- Locks the folding joint of a drone's rotor arm for flight, and is undone by hand, perhaps with wet gloves, to fold it. Datum: the joint's face; z runs outward along the arm.
- Inner fitting: flange 40 mm across from z = −8 to 0, cut back on the hinge pin's side to 17 mm from the axis at its rear face. Behind it the neck is at most 36 mm across, with a 2 mm O-ring in a groove 33 mm across, from z = −13.3 to −10.5.
- Outer fitting: 40 mm across from z = 0 to 8, then an M42 × 1.5 outside thread from z = 9 to 19.
- Undone, the part must clear the joint by sliding back along the neck. Screw heads stop it at z = −66.
- Load: 135 N of thrust, 327 mm outboard, bends the joint with 44 N·m.
- Mud, water, farm chemicals; greased.
- 1,600 a year.

The two fittings already suggest a union nut: a lip behind the flange on one side, and a thread on the other that draws the faces together. I turn it from 85 mm bar of 6061, with lip and thread in one chucking so that they run true, then mill the outside between its two wings, and anodise it.

Holding the faces shut against 44 N·m over their 20 mm radius takes about 2.2 kN. Where the flange is not cut back, the lip bears on about 130 mm², so the mean pressure is 17 MPa. The lip is 6 mm thick.

That pull has to come from the hand. With a friction of 0.1 in the greased thread and under the lip, 2.2 kN takes about 10 N·m. A wet glove turns a 46 mm sleeve with perhaps 4 N·m, which gives 0.9 kN and holds the faces shut only to 18 N·m. So a plain sleeve can't be made tight enough by hand, and could work loose in flight. That is why two opposite wings reach 40 mm from the axis: with a hand on each, about 140 N near each tip gives the 10 N·m. Once the sleeve is slid back, the wings must be turned upright: the next arm's motor pod folds to within 35 mm of this arm's axis, and would strike a wing that lies flat. For the same reason, all sleeves are undone before the first arm is folded, and tightened after the last is swung out.

The lip's 36.5 mm bore slides over the neck and squeezes the O-ring by an eighth, which brakes the sleeve against shaking loose.

Between the wings the outside is 46 mm, with 12 flutes for wet fingers. They are 1 mm deep and end at z = 6, just short of the thread, which starts at 7.5. Carried further, they would halve the 2 mm wall over the thread. At 33 mm long, the sleeve slides back 52 mm and frees the joint.

The model, in CadQuery:

```python
"""Lock sleeve."""

import cadquery as cq

EDGE = 0.5  # chamfer of the outer rim at the thread's end
FLANGE_L = 8
LOCK_D, LOCK_PITCH, LOCK_FROM = 42, 1.5, 9  # M42 x 1.5 on the outer fitting; the sleeve is home when it hides the last turn
LIP_BORE = 36.5
SLEEVE_D, SLEEVE_FROM, SLEEVE_TO = 46, -14, 19
FLUTES, FLUTE_D, FLUTE_DEPTH, FLUTE_TO = 14, 8, 1, 6
WING_R, WING_W, WING_EDGE = 40, 8, 1  # two wings give the hands 10 N m; they take the place of two flutes


def half_section(outside, inside):
    """The section of a turned piece from its (diameter, z) outside and inside, both listed from the bottom up."""
    return cq.Workplane("XZ").polyline([(d / 2, z) for d, z in [*outside, *inside[::-1]]]).close()


LOCK_CORE = LOCK_D - LOCK_PITCH
SLEEVE_THREAD_FROM = LOCK_FROM - LOCK_PITCH
SLEEVE_OUT = [(SLEEVE_D - 3, SLEEVE_FROM), (SLEEVE_D, SLEEVE_FROM + 1.5), (SLEEVE_D, SLEEVE_TO - EDGE), (SLEEVE_D - 1, SLEEVE_TO)]
SLEEVE_IN = [(LIP_BORE, SLEEVE_FROM), (LIP_BORE, -FLANGE_L - 1), (LIP_BORE + 1, -FLANGE_L), (LOCK_CORE, -FLANGE_L), (LOCK_CORE, SLEEVE_THREAD_FROM), (LOCK_D, SLEEVE_THREAD_FROM), (LOCK_D, SLEEVE_TO)]
FLUTE_R = SLEEVE_D / 2 + FLUTE_D / 2 - FLUTE_DEPTH

wings = (
    cq.Workplane("XY", origin=(0, 0, SLEEVE_FROM))
    .slot2D(2 * WING_R, WING_W)
    .extrude(FLUTE_TO - SLEEVE_FROM)
    .faces("|Z")
    .edges()
    .chamfer(WING_EDGE)
    .cut(cq.Workplane("XY").cylinder(2 * (SLEEVE_TO - SLEEVE_FROM), SLEEVE_D / 2 - 2))  # they start within the sleeve's wall
)

flutes = (
    cq.Workplane("XY", origin=(0, 0, SLEEVE_FROM))
    .polarArray(FLUTE_R, 0, 360, FLUTES)
    .circle(FLUTE_D / 2)
    .extrude(FLUTE_TO - SLEEVE_FROM)
)

sleeve = (
    half_section(SLEEVE_OUT, SLEEVE_IN)
    .revolve(360, (0, 0, 0), (0, 1, 0))
    .cut(flutes)
    .union(wings)
)

result = sleeve
```
